First segment of a powered prosthetic finger, three per hand, 600 a year. Origin on the knuckle axis, X to the fingertip, Y to the back of the hand, Z across. At the origin: a 3 mm pivot pin, bushes 6.6 mm apart, and between them a worm wheel 13.8 × 4 mm that drives you through a 2 mm pin at X 3.5. At X 35: a 2.5 mm pin, carrying the next segment, 12.1 mm wide. Two links, 1 mm thick, pass lengthwise at Z ±4.75 to ±5.75; at their highest they reach Y −1.8 at X 11.7, and Y 4.5 at X 25. A 0.6 mm spring leg comes back from the X 35 joint at Z 2.3, sloping 22° palmward, and needs an anchor. The housing has a stop face at Y 4, X 4.5 to 7.6, for 12° of overtravel open, and two toes that meet you at Y −3.6, X 8 to 9.8, Z ±3.35 to ±4.65, at 78° closed. Its nose, 12.7 mm wide, ends at X 9 and stands from Y 4 up to 15.9; stay clear of it over the whole travel. Torque 3.3 N m; on the toes 6.5. Neighbouring fingers are 17 mm away. Sweat.

3.3 N m on a 3.5 mm arm is 940 N at the drive pin, shared by two ears. The 6.6 mm between the bushes leaves ears of only 1.2 mm beside a 4.1 mm wheel slot, so each bears about 196 MPa. That calls for 7075, milled and anodised.

From the 6.5 mm tongue the segment widens to 14.6 mm, which keeps 2.4 mm to the next finger. A 12.3 mm fork takes the next segment. Two 1.6 mm slots let the links through, and between them the underside forms shoulders that carry the 6.5 N m into the housing's toes. The tongue's upper face is cut at 12° to lie flat on the open stop.

The spring leg hides in a blind hole, 1.6 mm wide and 5 mm deep. The outer edges have 0.5 mm chamfers. A groove runs along the back, and a 2 mm hole crosses the cheeks.

The model, in CadQuery:

```python
"""Base segment. Two ears take the worm wheel, and a shoulder beside each is the fist's stop; the links pass through two slots, under three-cornered cheeks."""

import math
import cadquery as cq

LEAD = 0.3  # lead-in chamfer
SEAT = 0.01  # the seat of a pivot pin is so much under size, and a p6 dowel so much over
CORNER, SMALL_CORNER = 2.6, 1.6  # inside corners that 5 and 3 mm end mills leave
WHEEL_WIDTH = 4
PIVOT_D = 3
JOINT_D = 2.5
DRIVE_PIN_D = 2
DRIVE_PIN_R = 3.5
EAR_R, EAR_HALF, WHEEL_SLOT = 5.3, 3.25, WHEEL_WIDTH + 0.1
CHIN = 4
CHIN_STOP = (4.5, 7.6)  # at the open end the driven link lies on this stretch of the chin; each axis finds its zero there, at half its peak current
INDEX_BEND = 41
KNUCKLE_RANGE = (-12, 78)  # a metal stop at each end; at the closed one the pads just reach the palm
ANCHOR = (-4.5, -7)
FIST_STOP = (8, 9.8)
BASE_LENGTH, BASE_HALF, BASE_HEEL, BASE_TOP, BASE_BOTTOM, BASE_EDGE = 35, 7.3, 11.7, 11, -3.6, 0.5
BASE_GAP, BASE_OPEN, BASE_SLOT_END = 12.3, 10, 8.4
BASE_HOLE, BASE_HOLE_D = (16.5, 2), 2
BASE_GROOVE, BASE_GROOVE_FROM, BASE_GROOVE_FLOOR = 7, 14.5, 5.3
LINK_SLOT, LINK_SLOT_FLOOR = 1.6, (0.4, 4.9)  # at the heel, and where the segment opens
SHOULDER_HALF = BASE_GAP / 2 - LINK_SLOT
LINK_LENGTH = 35
CRANK, CRANK_ANGLE = 7.5, 175
SPRING_WIRE = 0.6
SPRING_R = 3.2
SPRING_COILS = 7
SPRING_PITCH = 0.62
SPRING_RISE = 22
LEG_HOLE_D = 1.6
LEG_HOLE_DEPTH = 5


def belt(half, *discs):
    """A plate, so thick to each side of XY, inside a line drawn counterclockwise round discs (x, y, radius). A negative radius is an inside corner, none a sharp one."""
    discs = [(d[0], d[1], d[2] if len(d) > 2 else 0) for d in discs]
    spans = []
    for (px, py, r), (qx, qy, s) in zip(discs, discs[1:] + discs[:1]):
        way = math.atan2(qy - py, qx - px) + math.asin((r - s) / math.hypot(qx - px, qy - py))
        nx, ny = math.sin(way), -math.cos(way)
        spans.append(((px + nx * r, py + ny * r), (qx + nx * s, qy + ny * s)))
    outline = cq.Workplane("XY", origin=(0, 0, -half)).moveTo(*spans[0][0])
    for (_, end), (after, _) in zip(spans, spans[1:] + spans[:1]):
        outline = outline.lineTo(*end)
        if math.dist(end, after) > 1e-6:
            outline = outline.tangentArcPoint(after, relative=False)
    return outline.close().extrude(2 * half)


def pocket(xs, ys, width, r):
    """A block between two values on X and Y, centred on Z, with round corners along Y."""
    (x0, x1), (y0, y1) = xs, ys
    return (
        cq.Workplane("XY")
        .box(x1 - x0, y1 - y0, width)
        .edges("|Y")
        .fillet(r)
        .translate(((x0 + x1) / 2, (y0 + y1) / 2, 0))
    )


def polar(r, angle):
    return r * math.cos(math.radians(angle)), r * math.sin(math.radians(angle))


def middle_bend(bend, base_length, link_length):
    """The angle of the end segment to the base segment, for a bend of the knuckle."""
    x, y = polar(base_length, -bend)
    dx, dy = ANCHOR[0] - x, ANCHOR[1] - y
    span = math.hypot(dx, dy)
    angle = math.degrees(math.acos((CRANK ** 2 + span ** 2 - link_length ** 2) / (2 * CRANK * span)))
    return math.degrees(math.atan2(dy, dx)) - angle - CRANK_ANGLE + bend


def leg_hole(length):
    """The mouth of the blind hole that hides the spring's long leg, which bears on its roof there."""
    x, y = polar(SPRING_R + SPRING_WIRE / 2, SPRING_RISE + 90)
    roof = y - (BASE_OPEN + x) * math.tan(math.radians(SPRING_RISE))
    return length - BASE_OPEN, round(roof - LEG_HOLE_D / 2, 2), round(SPRING_HALF, 2)


MIDDLE_BEND = middle_bend(INDEX_BEND, BASE_LENGTH, LINK_LENGTH)
SPRING_WRAP = 360 * SPRING_COILS + SPRING_RISE - MIDDLE_BEND + 90
SPRING_HALF = SPRING_PITCH * SPRING_WRAP / 720
length = BASE_LENGTH

cheek = (
    belt(BASE_HALF, (BASE_HEEL + 1, BASE_BOTTOM + 1, 1), (length, 0, -BASE_BOTTOM), (BASE_HEEL + 1.5, BASE_TOP - 1.5, 1.5))
    .faces("|Z")
    .edges()
    .chamfer(BASE_EDGE)
)

# the inside corner of the face that meets the chin
turn = math.radians(KNUCKLE_RANGE[0])
root_x = CHIN_STOP[0] * math.cos(turn) - (CHIN + CORNER) * math.sin(turn)
root_y = CHIN_STOP[0] * math.sin(turn) + (CHIN + CORNER) * math.cos(turn)
neck = root_y + (BASE_HEEL - CORNER - root_x) * math.tan(turn)  # the open finger's tongue lies on the housing's chin
tongue = [
    (0, 0, EAR_R),
    (5, BASE_BOTTOM - CORNER, -CORNER),
    (BASE_HEEL + 2, BASE_BOTTOM),
    (BASE_HEEL + 2, neck + 1),
    (BASE_HEEL, neck + 1),
    (BASE_HEEL - CORNER, neck, -CORNER),
    (root_x, root_y, -CORNER),
]
shoulders = belt(SHOULDER_HALF, *tongue).intersect(
    cq.Workplane("XY", origin=(FIST_STOP[0], 0, 0)).box(length - FIST_STOP[0], 140, 140, centered=(False, True, True))
)

# the side view of a link's slot, run out at both ends
run, (y0, y1) = length - BASE_OPEN - BASE_HEEL, LINK_SLOT_FLOOR
link_slot = (
    cq.Workplane("XY", origin=(0, 0, SHOULDER_HALF))
    .polyline([(BASE_HEEL - run, 2 * y0 - y1), (BASE_HEEL + 2 * run, 2 * y0 - y1), (BASE_HEEL + 2 * run, 2 * y1 - y0)])
    .close()
    .extrude(LINK_SLOT)
)

leg_x, leg_y, leg_z = leg_hole(length)
leg = cq.Workplane("YZ", origin=(leg_x - LEG_HOLE_DEPTH, leg_y, leg_z)).circle(LEG_HOLE_D / 2).extrude(LEG_HOLE_DEPTH)

segment = (
    cheek
    .union(belt(EAR_HALF, *tongue))
    .union(shoulders)
    .cut(link_slot)
    .cut(link_slot.mirror("XY"))
    .cut(pocket((-2 * EAR_R, BASE_SLOT_END), (-BASE_TOP, BASE_TOP), WHEEL_SLOT, SMALL_CORNER))
    .cut(pocket((length - BASE_OPEN, 2 * length), (-BASE_TOP, BASE_TOP), BASE_GAP, CORNER))
    .cut(pocket((BASE_GROOVE_FROM, length), (BASE_GROOVE_FLOOR, BASE_TOP), BASE_GROOVE, CORNER))
    .cut(leg)
)

result = (
    segment
    .copyWorkplane(cq.Workplane("XY", origin=(0, 0, EAR_HALF)))
    .pushPoints([(0, 0)])
    .cskHole(PIVOT_D - SEAT, PIVOT_D - SEAT + 2 * LEAD, 90)
    .copyWorkplane(cq.Workplane("XY", origin=(0, 0, BASE_HALF)))
    .pushPoints([(length, 0)])
    .cskHole(JOINT_D, JOINT_D + LEAD, 90)
    .copyWorkplane(cq.Workplane("XY", origin=(0, 0, BASE_HALF)))
    .pushPoints([(DRIVE_PIN_R, 0)])
    .hole(DRIVE_PIN_D)
    .copyWorkplane(cq.Workplane("XY", origin=(0, 0, BASE_HALF)))
    .pushPoints([BASE_HOLE])
    .hole(BASE_HOLE_D)
)
```
